Two spray heads hang on stalks below the rear motors of a drone. The arm there slopes; the stalk must hang plumb. This foot links them.

Datum: the stalk's axis where it meets the mounting plane.

- Mounting plane: the lower ends of four spacers, 8 mm across and 20 mm long, one on each screw. It rises outward along the arm, 4.5 degrees off square to the stalk. Four M4 screws, 66 mm apart along the arm and 44 across, their middle 5 mm inboard of the datum.
- Stalk: 25 mm tube, its top 7.5 mm below the datum, with a rubber sleeve on its upper 34 mm, 31 mm across before its 24.4 mm bore is stretched onto the tube. The sleeve must be held tight, to keep vibration from the spray head.
- An M4 bolt crosses foot, sleeve and stalk, square to the arm, 18 mm below the stalk's top.
- Load: 0.8 kg head, centred 157 mm below the stalk's top; 3 g sideways.
- Farm chemicals. One shape for left and right, 400 a year.

The slope is the whole problem: a socket must stand 4.5 degrees off its plate. Machined, that means an awkward set-up for every piece. Moulded in PA6-GF30, the angle is cut once, in the tool.

The tool opens along the socket. Its bore tapers by 0.6 degrees, from about 31 mm at the stalk's top to 30.3 at the lower end. Stretched onto the stalk, the sleeve measures about 31.5 mm, so it is gripped all the way: by 0.5 mm at the top and hardest at the mouth, by 1.2 mm. The outside tapers alike and keeps the wall at 3.85 mm.

The plate is 78 x 56 x 5 mm. Its screw holes lean against the draw and the cross bolt's hole lies square to it, so all are drilled afterwards in a jig.

Sideways, 24 N at about 165 mm gives 3.9 N m, or 3,900 / 3,200 = 1.2 MPa in the socket. The wall is set by moulding and rough handling. With the cross bolt square to the arm, the shape is symmetrical and serves both sides.

CAD program (build123d, mm):

```python
"""Stalk foot."""

import math
from build123d import *

def tan(degrees):
    return math.tan(math.radians(degrees))


def both(points):
    """The points and their mirror images across the first axis."""
    return [(a, side * b) for a, b in points for side in (1, -1)]


CLEAR = {2: 2.4, 3: 3.4, 4: 4.5, 5: 5.5, 6: 6.6, 8: 9}
PIN_DRAFT = 0.6
HINGE_X, HINGE_Y, ARM_LEVEL, YOKE_STEP, YOKE_PITCH, ARM_ANGLE = 323, 225, 548, 60, 7, 50
YOKES = {"front": Pos(HINGE_X, 0, ARM_LEVEL + YOKE_STEP) * Rot(0, YOKE_PITCH, 0),
         "rear": Pos(-HINGE_X, 0, ARM_LEVEL - YOKE_STEP) * Rot(0, YOKE_PITCH, 0) * Rot(0, 0, 180)}
HINGE = Pos(0, -HINGE_Y, 0) * Rot(0, 0, -ARM_ANGLE)  # X along the arm
CORNERS = {"front right": ("front", 1), "front left": ("front", -1), "rear left": ("rear", 1), "rear right": ("rear", -1)}
ARM_LONG = 764
ESC_SCREWS = both([(-46, 22), (20, 22)])
ESC_FLOOR = -58
POD_WALL = 2
POD_FLOOR = ESC_FLOOR - POD_WALL
SPACER = (8, 20)  # across, long: one on each screw, above the plate
FOOT_LEVEL = POD_FLOOR - SPACER[1]
BARREL_Z = 276
STALK_TO = 184
STALK_BOLTS = (77, 166)
STALK_X = -8
FOOT_D, FOOT_PLATE, ISOLATOR_D, ISOLATOR_LONG = 38, 5, 31, 34
DOWN = (Align.CENTER, Align.CENTER, Align.MAX)
OVER = Rot(180, 0, 0)


def spot(place, *point):
    return (place * Pos(*point)).position


def heading(place, *way):
    return spot(place, *way) - place.position


def face_at(origin, outward, x_dir=None):
    return Plane(origin, x_dir=x_dir, z_dir=outward)


def holes(d, face, points, depth):
    """Holes sunk into a face, whose Z points out of the material."""
    with Locations(face), Locations(*points):
        Cylinder(d / 2, depth, align=DOWN, mode=Mode.SUBTRACT)


def cored(d, face, points, depth):
    """Moulded holes: d across at their end, they open toward the face."""
    with Locations(face), Locations(*points):
        Cone(d / 2, d / 2 + depth * tan(PIN_DRAFT), depth, align=DOWN, mode=Mode.SUBTRACT)


def level(z):
    return Plane.XY.offset(z)


def hinge_place(corner):
    yoke, hand = CORNERS[corner]
    return YOKES[yoke] * (HINGE if hand > 0 else OVER * HINGE)


def tip_place(corner):
    """On the arm's axis under the motor; Z leans from plumb only along the arm."""
    along = heading(hinge_place(corner), 1, 0, 0)
    return Location(Plane(spot(hinge_place(corner), ARM_LONG, 0, 0), x_dir=along, z_dir=Vector(0, 0, 1) - along * along.Z))


def stalk_place(corner):
    """The spray head's own frame, on the stalk's axis: Z is plumb, X points outward along the arm."""
    top, out = spot(tip_place(corner), STALK_X, 0, FOOT_LEVEL), heading(tip_place(corner), 1, 0, 0)
    return Location(Plane((top.X, top.Y, BARREL_Z), x_dir=(out.X, out.Y, 0), z_dir=(0, 0, 1)))


def foot_axis():
    """The stalk's axis, seen from the foot's plate."""
    return (tip_place("rear left") * Pos(0, 0, FOOT_LEVEL)).inverse() * stalk_place("rear left")


def stalk_bolt(z):
    """Cross bolts lie square to the arm."""
    return face_at((0, 0, z), (0, 1, 0), (1, 0, 0))


def foot_place():
    top = spot(foot_axis(), 0, 0, STALK_TO)
    return Location(Plane(top, x_dir=Vector(0, 1, 0).cross(heading(foot_axis(), 0, 0, 1)), z_dir=heading(foot_axis(), 0, 0, 1)))


def foot_skin():
    """Z up the stalk from its top; the plate lies aslant, against the mounting plane."""
    floor, middle = Plane(foot_place().inverse()), (ESC_SCREWS[0][0] + ESC_SCREWS[2][0]) / 2
    with BuildPart() as skin:
        with BuildSketch(level(-ISOLATOR_LONG)):
            Circle(FOOT_D / 2)
        extrude(amount=2 * ISOLATOR_LONG, taper=-PIN_DRAFT)
        split(bisect_by=floor, keep=Keep.BOTTOM)
        with BuildSketch(floor), Locations((middle, 0)):
            RectangleRounded(ESC_SCREWS[2][0] - ESC_SCREWS[0][0] + 12, 2 * ESC_SCREWS[0][1] + 12, 6)
        extrude(amount=FOOT_PLATE / floor.z_dir.Z, dir=(0, 0, -1))
    return skin.part


def foot_blank():
    skin = foot_skin()
    with BuildPart() as foot:
        add(skin)
        cored(ISOLATOR_D - 0.7, level(ISOLATOR_LONG), [(0, 0)], 2 * ISOLATOR_LONG)  # squeezes the rubber sleeve
    return foot.part


blank, floor = foot_blank(), Plane(foot_place().inverse())
with BuildPart() as foot:
    add(blank)
    holes(CLEAR[4], floor, ESC_SCREWS, FOOT_PLATE)
    holes(CLEAR[4], stalk_bolt(STALK_BOLTS[1] - STALK_TO).offset(FOOT_D), [(0, 0)], 2 * FOOT_D)

result = foot.part
```
